A small interface board must hang below the computer's plate on a rover, down where the leads to the wheels run.

Datum: the underside of the plate; z up.

- The plate is 4 mm thick and has two 2.4 mm holes at x 0, y 5 and y 21.
- The board is 33 x 28 mm, 10 g, and lies level with its parts upward. Its four 2.4 mm holes stand on 26 x 22 mm, centred on x 22, y 13. Its underside should be 65 to 80 mm below the plate.
- Its USB socket faces -x. The lead, 4 mm thick, leaves that way at the height of the board and must not be bent sharply.
- Someone may tug the lead with 5 N.
- Solder points under the board need 2 mm of air.
- 20 a year, no tooling.

The board's own weight is nothing; a tug on the lead is the load. A bracket shaped like an L does the job: an upright, 6 mm thick and 28 wide, with a shelf at its foot. The tug of 5 N acts 52 mm below the top of the 6 mm section and gives 260 / 168 = 1.55 MPa there. That is low enough to print the piece standing on its shelf, although the pull then acts across the layers.

Standing that way it needs no supports. A sloping web stiffens the corner, and the head widens at a slope to 12 mm, which gives the two screws from above enough plastic.

The shelf is 3 mm thick. Four posts carry the board 3 mm above it, with its underside 72 mm below the plate, and thread-forming screws go straight into them. A window through the upright, 14 mm wide and 11 high, lets the USB lead run straight out. PETG suits the small load and the small number.

The model, in build123d:

```python
"""Adapter hanger."""

from functools import cache
from build123d import *

HANGER_DROP = 78
HANGER_T = 6
HANGER_SCREWS = (5, 21)
ADAPTER_AT, ADAPTER_HOLES = (22, 13), [(x, y) for x in (-13, 13) for y in (-11, 11)]
Z = Vector(0, 0, 1)
CUT = Mode.SUBTRACT


def boss(d, start, way, length, mode=Mode.ADD):
    with Locations(Plane(start, z_dir=way)):
        Cylinder(d / 2, length, align=(Align.CENTER, Align.CENTER, Align.MIN), mode=mode)


def hole(d, start, way, length):
    boss(d, start, way, length, CUT)


def outline(plane, points, radius=0):
    with BuildSketch(plane) as sketch:
        Polygon(*points, align=None)
        if radius:
            fillet(sketch.vertices(), radius)
    return sketch.sketch


def prism(plane, points, span, mode=Mode.ADD, radius=0):
    extrude(outline(plane.offset(span[0]), points, radius), span[1] - span[0], dir=plane.z_dir, mode=mode)


def cut_corners(x, y, c):
    """The corners of a rectangle, chamfered by c."""
    (x0, x1), (y0, y1) = x, y
    return [(x0 + c, y0), (x1 - c, y0), (x1, y0 + c), (x1, y1 - c), (x1 - c, y1), (x0 + c, y1), (x0, y1 - c), (x0, y0 + c)]


@cache
def make_adapter_hanger():
    # Hangs under the plate, with z = 0 at its top
    depth, floor = sum(HANGER_SCREWS), -HANGER_DROP
    with BuildPart() as hanger:
        prism(Plane.XZ, [(-HANGER_T, 0), (-HANGER_T, floor), (ADAPTER_AT[0] + 16, floor), (ADAPTER_AT[0] + 16, floor + 3), (5, floor + 3), (0, floor + 16), (0, -17), (HANGER_T, -9), (HANGER_T, 0)], (-depth - 1, 1))
        for y in HANGER_SCREWS:
            hole(1.7, (0, y, 0), -Z, 7)
        for x, y in ADAPTER_HOLES:
            boss(6, (ADAPTER_AT[0] + x, ADAPTER_AT[1] + y, floor), Z, 6)
            hole(1.7, (ADAPTER_AT[0] + x, ADAPTER_AT[1] + y, floor), Z, 6)
        # Window for the USB lead
        prism(Plane.YZ, cut_corners((ADAPTER_AT[1] - 7, ADAPTER_AT[1] + 7), (floor + 4, floor + 15), 3), (-HANGER_T, 5.5), CUT)
    return hanger.part


result = make_adapter_hanger()
```
